- One half of a drone's drop floor. It carries the cargo and swings down 85° to let it fall.
- Datum: swing axis, at mid-length.
- A 12 mm square bar, 340 long, lies on the axis and turns with the leaf. It has M3 threads in its inner face at -115, 0 and 115.
- The cargo rests 13 below the axis. The other half begins 130 from the axis.
- A link pulls up at the box's front end only, 64 from the axis and level with it, 170 from mid-length, on an M3 screw. The front is at opposite ends for the left and right leaf.
- Bearings stand just beyond the bar's ends.
- Load: 10 kg, possibly all on one leaf; 343 N in landing.
- The falling carton must not catch. Outdoors. 120 a year.

The leaf must be light, yet stiff along 340 mm. Folding all four edges of a 1.2 mm 5052 sheet does that without added pieces, so it is laser cut and bent.

The edge at the middle of the box turns down by 25 mm. It stiffens the seam, where a small parcel would rest, and leaves nothing for the carton to catch on. It stops 128 mm from the axis, 2 mm short of the other half.

A short 10 kg parcel sets the lip's depth. It may lie on one leaf, close to the seam, so the lip is sized for the whole 343 N of a landing at mid-length: 343 x 340 / 4 = 29,200 N mm. With 60 mm of floor, a lip of 11 mm has a section modulus of about 42 mm³. The stress would be about 690 MPa, or 340 MPa if both leaves shared the load, and 5052-H32 yields at 193. A lip of 20 mm has about 140 mm³ and would still reach 208 MPa. At 25 mm it has about 218 mm³ and 134 MPa, and leaves 28 mm to the ground.

Along the bar the sheet turns up as a fence and takes the three M3 screws. The end rims also turn up, and their ears reach round the square bar through 12.2 mm openings. The bar can then carry the link's one-sided pull from the front rim to the rear.

Both rims have the hole for the link's clinch nut. The same leaf, turned end for end, therefore fits either side.

The model, in CadQuery:

```python
"""Floor leaf. Its free edge is bent down, out of the parcel's way.

Drawn as the right half, shut. The origin is on the ground under the middle of the box, z is up, and the swing axis runs along y at x = 129, z = 66.
"""

import math

import cadquery as cq

CLEAR = {3: 3.4, 4: 4.5}
CLINCH_HOLE = 4.2
DOOR_LIP = 25  # deep enough for the whole landing load at the seam
SHEET, BEND_R = 1.2, 1.2
BEND = SHEET + BEND_R
DOOR_AXIS = (129, 66)
DOOR_FLOOR = 53
DOOR_Y = 170
DOOR_GAP = 2
DOOR_EAR_R, DOOR_CORNER, FENCE_Y, FENCE_SCREW_Y = 11, 0.6, 138, (-115, 0, 115)
BAR = 12
BAR_PLAY = 0.2
LINK_X = 65
X, Y, Z = cq.Vector(1, 0, 0), cq.Vector(0, 1, 0), cq.Vector(0, 0, 1)
SIDES = (-1, 1)


def flange(start, out, up, length, height, sheet=SHEET, radius=BEND_R):
    """A right-angle bend and its leg on a sheet's edge. start: the edge's end on the outer face; it runs along out x up."""
    outer = sheet + radius
    s = math.sqrt(0.5)
    return (
        cq.Workplane(cq.Plane(origin=start, xDir=out, normal=out.cross(up)))
        .moveTo(0, 0)
        .threePointArc((outer * s, outer - outer * s), (outer, outer))
        .lineTo(outer, height)
        .lineTo(radius, height)
        .lineTo(radius, outer)
        .threePointArc((radius * s, outer - radius * s), (0, sheet))
        .close()
        .extrude(length)
    )


FENCE_X = DOOR_AXIS[0] - BAR / 2
LEAF_X, LEAF_Y = (DOOR_GAP / 2 + BEND, FENCE_X - BEND), DOOR_Y - BEND
LEAF_UNDER, RIM_TOP, FENCE_TOP = DOOR_FLOOR - SHEET, DOOR_AXIS[1] + DOOR_EAR_R, DOOR_AXIS[1] + BAR / 2


def door_ear(y):
    """The part of a leaf's rim that reaches back round the bar."""
    x, z = DOOR_AXIS
    back = LEAF_X[1] - DOOR_EAR_R
    return (
        cq.Workplane("XZ", origin=(0, y, 0))
        .moveTo(back, z - DOOR_EAR_R)
        .lineTo(x, z - DOOR_EAR_R)
        .threePointArc((x + DOOR_EAR_R, z), (x, z + DOOR_EAR_R))
        .lineTo(back, z + DOOR_EAR_R)
        .close()
        .moveTo(x, z)
        .rect(BAR + BAR_PLAY, BAR + BAR_PLAY)
        .extrude(SHEET / 2, both=True)
    )


(x0, x1), y = LEAF_X, LEAF_Y
part = (
    cq.Workplane("XY", origin=(x0, -y, LEAF_UNDER))
    .box(x1 - x0, 2 * y, SHEET, centered=False)
    .union(flange((x0, y - DOOR_CORNER, DOOR_FLOOR), -X, -Z, 2 * (y - DOOR_CORNER), DOOR_LIP))
    .union(flange((x1, FENCE_Y, LEAF_UNDER), X, Z, 2 * FENCE_Y, FENCE_TOP - LEAF_UNDER))
)
for j in SIDES:
    start = (x0 + DOOR_CORNER if j > 0 else x1, j * y, LEAF_UNDER)
    part = part.union(flange(start, Y * j, Z, x1 - x0 - DOOR_CORNER, RIM_TOP - LEAF_UNDER))
    part = part.union(door_ear(j * (DOOR_Y - SHEET / 2)))

link_holes = (
    cq.Workplane("XZ", origin=(LINK_X, 0, DOOR_AXIS[1]))
    .circle(CLINCH_HOLE / 2)
    .extrude(DOOR_Y, both=True)
)
fence_holes = (
    cq.Workplane("YZ", origin=(FENCE_X, 0, DOOR_AXIS[1]))
    .pushPoints([(u, 0) for u in FENCE_SCREW_Y])
    .circle(CLEAR[3] / 2)
    .extrude(-SHEET)
)

result = part.cut(link_holes).cut(fence_holes)
```
